- Keeps a thin ball bearing in place on the trunnion that a robot's wrist tilts about.
- Bearing: 80 x 100 x 10 mm. Its inner ring sits on the trunnion against a collar; its face reaches out to 86.4 mm, and the fixed outer ring begins at 86.5.
- The part fills the space between that inner ring and the flat side of the wrist head, 12.0 mm apart.
- It goes over the trunnion's neck, 79.6 mm in diameter, before trunnion and head are screwed together.
- The screwed joint must close on the head, not on the bearing. Up to 0.15 mm of end play is allowed.
- It turns with the head, ±125°, and bears only light side thrust.
- 300 a year.

If this ring were too long, the trunnion's screws would squeeze the bearing and the joint would not close. So I make it 11.9 mm long for the 12.0 mm space: the 0.1 mm of play keeps the inner ring in place and leaves the clamping to the head.

Outside it is 86 mm, so that it rests on nearly the whole face of the inner ring without touching the outer one. The bore is 79.7 mm, a loose slip over the neck, because the ring needn't centre anything. That leaves a wall of 3.15 mm, plenty for light thrust.

It is turned from 6061-T6 tube, where little metal goes to waste, with both faces parallel, and anodised. The edges are broken by 0.3 mm.

The part in build123d (millimetres):

```python
"""Trunnion spacer."""

from typing import NamedTuple
from build123d import *

UP = Vector(0, 0, 1)
FAR = Vector(0, 1, 0)
FRONT = Vector(1, 0, 0)
ORIGIN = Vector(0, 0, 0)


class Turned(NamedTuple):
    """A round shape along z: where it starts, then (diameter, up to z) for each step outside and inside."""
    start: float
    outside: list
    bore: list = []
    edge: float = 0.5


END_PLAY = 0.1  # of an inner ring between its shoulder and the piece that keeps it there
BEARING_SEAT = 56
HEAD_SIDE = 44
TRUNNION_NECK = 79.6
TRUNNION_COLLAR = 86
TRUNNION_SPACER = Turned(HEAD_SIDE, [(TRUNNION_COLLAR, BEARING_SEAT - END_PLAY)], [(TRUNNION_NECK + 0.1, BEARING_SEAT - END_PLAY)], 0.3)


def facing(point, way, across=None):
    return Plane(point, across or (FAR if way.X else FRONT), way)


def on(point, way, across=None):
    """Places a piece with its z along `way`."""
    return facing(point, way, across).location


def profile(outline):
    with BuildSketch() as sketch:
        Polygon(*[corner[:2] for corner in outline], align=None)
        for u, v, *r in outline:
            if r and r[0]:
                fillet(sketch.vertices().sort_by_distance((u, v, 0))[0], r[0])
    return sketch.sketch.face()


def revolved(outline, way=UP, at=ORIGIN):
    """Corners (radius, along `way`, rounding) turned about the line through `at`."""
    with BuildPart() as part:
        revolve(Plane.XZ * profile(outline), Axis.Z)
    return part.part.moved(on(at, way))


def contour(shape):
    """Corners (radius, z) of a turned shape, along the outside and back along the bore, outer corners chamfered."""
    def side(steps):
        starts = [shape.start] + [z for _, z in steps[:-1]]
        return [p for (d, z), z0 in zip(steps, starts) for p in ((d / 2, z0), (d / 2, z))]
    corners, points = side(shape.outside) + side(shape.bore or [(0, shape.outside[-1][1])])[::-1], []
    for a, b, c in zip(corners[-1:] + corners, corners, corners[1:] + corners[:1]):
        back, on_ = Vector(a) - Vector(b), Vector(c) - Vector(b)
        size = min(shape.edge, back.length / 2.5, on_.length / 2.5)
        if b[0] and on_.cross(back).Z > 0 and size >= 0.2:
            points += [tuple(Vector(b) + leg.normalized() * size)[:2] for leg in (back, on_)]
        elif b[0] or a[0] or c[0]:
            points.append(b)
    return points


shape = TRUNNION_SPACER

result = revolved(contour(shape))
```
